- Core of a drone's tilting searchlight: carries LED and reflector, passes the LED's heat into the reflector, and turns in a fork.
- Datum: tilt axis (x); z along the beam, y across it.
- Fork: 18 mm between cheeks, base 28 mm from the axis; toward the reflector the cheeks' rounded corners reach 16.3 mm from the axis. M4 pivot screw, with a spring washer each side.
- Stop: fixed 3 mm pin through the fork, 8.5 mm straight behind the axis when the beam points 52.5° down. It must limit the tilt to a 75° sweep, 15 to 90° below the horizon.
- Reflector: base at z 21, 1.2 mm thick, 28 mm across with a rounded edge, so flat to 23.6 mm; centre hole 13.2 mm. LED, reflector and core meet on thermal paste.
- LED: 29 W, on the reflector's base; two M2.5 screws on a 9 mm radius at 45°; leads enter from behind at y 9.3, in a 3.5 mm PTFE sleeve pressed into the core.
- Tilt set by hand; outdoors. 120 a year.

Heat decides the front end. A 28 mm collar backs the reflector's base, and a 13 mm boss stands 1.2 mm through its hole, so the LED sits on solid metal as well as on the reflector, which is the cooler. Thermal paste fills the small difference in height between boss and base. Aluminium 6061 conducts well and turns cleanly.

Behind the collar the bar is turned to 26 mm and milled to a lug 16.8 mm thick. That leaves 0.6 mm on each side of the fork for the spring washers, whose friction holds the tilt. The lug ends 13 mm behind the axis, so its corners swing clear of the fork's base. The collar is wider than the fork's gap, so it starts 17 mm from the axis, 0.7 mm clear of the cheeks' corners.

An arc slot, 3.1 mm wide at 8.5 mm radius, takes the stop pin; its 75° sweep sets both ends of the tilt without another part. A 3.4 mm hole beside it grips the sleeve that brings the leads straight through to the LED, and two blind M2.5 threads hold LED and reflector together.

The part in CadQuery (millimetres):

```python
"""Lamp sink."""

import math
import cadquery as cq

PITCH = {2: 0.4, 2.5: 0.45, 3: 0.5, 4: 0.7, 6: 1}  # each screw in a metal thread takes medium threadlocker


def polar(radius, count, start=0):
    return [(radius * math.cos(math.radians(start + 360 * k / count)), radius * math.sin(math.radians(start + 360 * k / count))) for k in range(count)]


LAMP_RANGE = (15, 90)
CONE_Z = 21
CONE_NECK = 28
CONE_T = 1.2
LUG_BAR, LUG_W, LUG_BACK, COLLAR_Z = 26, 16.8, -13, 17
STOP_R = 8.5
STOP_SLOT = 3.1
PIVOT_HOLE = 4.3
LED_BOSS = 13
LED_SCREWS = polar(9, 2, 45)
LED_TAP = 5.5
LED_WIRE = 9.3
LED_WIRE_HOLE = 3.4


def tapped(body, plane, points, d, depth):
    """A blind thread, with three pitches of core hole under it."""
    body = body.copyWorkplane(plane).pushPoints(points).hole(d, depth)
    return body.copyWorkplane(plane).pushPoints(points).hole(d - PITCH[d], depth + 3 * PITCH[d])


def turned(*points):
    """A lathe profile of diameters and heights, revolved about z."""
    return cq.Workplane("XZ").polyline([(d / 2, z) for d, z in points]).close().revolve(360, (0, 0), (0, 1))


def stop_slot():
    """The arc in the lamp's lug, in y and z, whose ends limit the tilt."""
    sweep_angle = LAMP_RANGE[1] - LAMP_RANGE[0]
    outer, inner = [
        [polar(r, 1, 270 + turn)[0] for turn in (-sweep_angle / 2, 0, sweep_angle / 2)]
        for r in (STOP_R + STOP_SLOT / 2, STOP_R - STOP_SLOT / 2)
    ]
    return (
        cq.Workplane("YZ")
        .moveTo(*outer[0])
        .threePointArc(outer[1], outer[2])
        .tangentArcPoint(inner[2], relative=False)
        .threePointArc(inner[1], inner[0])
        .tangentArcPoint(outer[0], relative=False)
        .close()
        .extrude(LUG_W / 2, both=True)
    )


part = turned((0, LUG_BACK), (LUG_BAR - 2, LUG_BACK), (LUG_BAR, LUG_BACK + 1), (LUG_BAR, COLLAR_Z), (CONE_NECK, COLLAR_Z), (CONE_NECK, CONE_Z), (LED_BOSS, CONE_Z), (LED_BOSS, CONE_Z + CONE_T), (0, CONE_Z + CONE_T))
flats = (
    cq.Workplane("XY", origin=(0, 0, LUG_BACK))
    .rarray(LUG_W + CONE_NECK, 1, 2, 1)
    .rect(CONE_NECK, 2 * CONE_NECK)
    .extrude(COLLAR_Z - LUG_BACK)
)
pivot = cq.Workplane("YZ").circle(PIVOT_HOLE / 2).extrude(LUG_W / 2, both=True)
part = part.cut(flats).cut(pivot).cut(stop_slot())

face = cq.Workplane("XY", origin=(0, 0, CONE_Z))
part = part.copyWorkplane(face).pushPoints([(0, LED_WIRE)]).hole(LED_WIRE_HOLE)
part = tapped(part, face, LED_SCREWS, 2.5, LED_TAP)

result = part
```
